Near its elbow, a crane boom of two parallel box beams carries a pair of links on a cross pin, and this piece joins the beams there and gives the pin's two ribs a floor. The beams are 152 mm wide, with their centres 371 mm from the boom's middle and their tops 87 mm below the pin. The ribs are 25 mm thick, 151 mm from the middle. A cross wall begins 106 mm ahead of the pin and a cross plate stands 900 mm behind it; these two take the upright part of the links' force to the beams. When nearly level, the links push the pin ahead, along the boom, with up to 930 kN. The links reach 90 mm to each side of the middle, and swing from straight down to nearly level, cutting the beam tops up to 730 mm behind the pin. It works outdoors; two a year.

The cross wall and cross plate carry the upright force, but they stand across the boom and are too limber to take the push along it. That goes from the ribs' feet through this piece to the beams: 465 kN on each side, which enters along a rib's foot, over the 993 mm from the cross plate to the cross wall. In plate of 9.5 mm this is 49 MPa of shear, against about 200 at yield, so it is enough, but the welds to ribs and beams must run the full length. The piece also holds the beams at their distance and keeps the ribs' feet in line. It is laser-cut from S355 and welded on top of the beams.

The links need a way through, so the plate is a U that is open toward the cross wall, which closes it. The slot is 200 mm wide, 10 mm clear of the links on each side. It ends 860 mm behind the pin, 130 mm beyond their sweep, and its corners are rounded to 40 mm.

Each side edge lies on a beam's centreline. That gives 76 mm of bearing and leaves as much of the beam's top free for the weld. The plate runs on to 1,090 mm behind the pin, past the cross plate, which so stands on it in full.

The model, in CadQuery:

```python
"""Head plate. Slotted for the links; it ends against the cross wall.

x runs along the boom from its shoulder pivot, with the links' cross pin at x = 7240; y = 0 is the boom's middle, and z = 0 the middle of the plate's thickness.
"""

import cadquery as cq

T10 = 9.53
T38 = 38.1
BEAM_Z = 371
ELBOW_AT = (7600, -450)
HEAD_X = 6150
GUIDE_PIN = (-360, 740)


def head_bridges():
    return 6340, ELBOW_AT[0] + GUIDE_PIN[0] + 125


rear, front = head_bridges()
end_x = front - T38 / 2
slot_x = rear + 40

slot = (
    cq.Workplane("XY", origin=(slot_x, 0, 0))
    .box(end_x - slot_x, 2 * 100, T10, centered=(False, True, True))
    .faces("<X")
    .edges("|Z")
    .fillet(40)
)

result = (
    cq.Workplane("XY", origin=(HEAD_X, 0, 0))
    .box(end_x - HEAD_X, 2 * BEAM_Z, T10, centered=(False, True, True))
    .faces("<X")
    .edges("|Z")
    .fillet(20)
    .cut(slot)
)
```
